The cabinet at the tail of a robot cart needs a front wall towards the load deck. It closes a bent aluminium hood that is 680 mm wide and 575 mm high; the hood's upper corners are cut off at 45°, 63 mm each way. Heights are from the hood's lower edge. The cart's frame passes through the wall, 520 mm wide and up to 71 mm high, centred. Hood and wall are lowered over the frame together. Between the deck's rear edge and a mounting plate on the frame's posts there are 3.5 mm. Trays may knock against the wall, and it is in full view. Weight at the tail works against the cart's balance, so every kilogram counts. The hall is dry. Sixty carts are built a year.

Low weight at the tail decides the material. In 2 mm 5052 aluminium the wall weighs about 1.9 kg; the same sheet in steel would be 5.5 kg. It also welds to the aluminium hood, and the seam can be ground smooth before coating.

The wall is flat and laser-cut, so it needs no bend. Its outline follows the hood's outside, with the two 63 mm corners cut off.

An opening for the frame, 528 mm wide and 73 mm high, leaves 4 mm at each side and 2 mm on top. It is open at the bottom, because the finished skin comes down over the frame from above. At 2 mm thick, the wall keeps clear of both the deck and the mounting plate.

CAD program (CadQuery, mm):

```python
"""Cabinet front, drawn in the cart's frame: z = 0 is the floor, the hood's lower edge lies at z = 276, and the load deck is toward -y."""

import cadquery as cq

HALF_W = 340
SHEET = 2
BAND_Z = 276
DECK_Z = 347
CORE_X = 260
CABINET_Y, ROOF_Z, SHOULDER = 308, 851, 63


def both_sides(points):
    """An outline from its half at +x."""
    return [*points, *((-x, y) for x, y in points[::-1])]


def across_y(y):
    """A workplane with x to the right and z up; it extrudes toward -y."""
    return cq.Workplane("XZ", origin=(0, y, 0))


HOOD_SECTION = both_sides([(HALF_W, BAND_Z), (HALF_W, ROOF_Z - SHOULDER), (HALF_W - SHOULDER, ROOF_Z)])


def make_cabinet_front():
    opening = (
        cq.Workplane("XY")
        .box(2 * (CORE_X + 4), SHEET, DECK_Z + 2 - BAND_Z, centered=(True, False, False))
        .translate((0, CABINET_Y, BAND_Z))
    )
    return across_y(CABINET_Y + SHEET).polyline(HOOD_SECTION).close().extrude(SHEET).cut(opening)


result = make_cabinet_front()
```
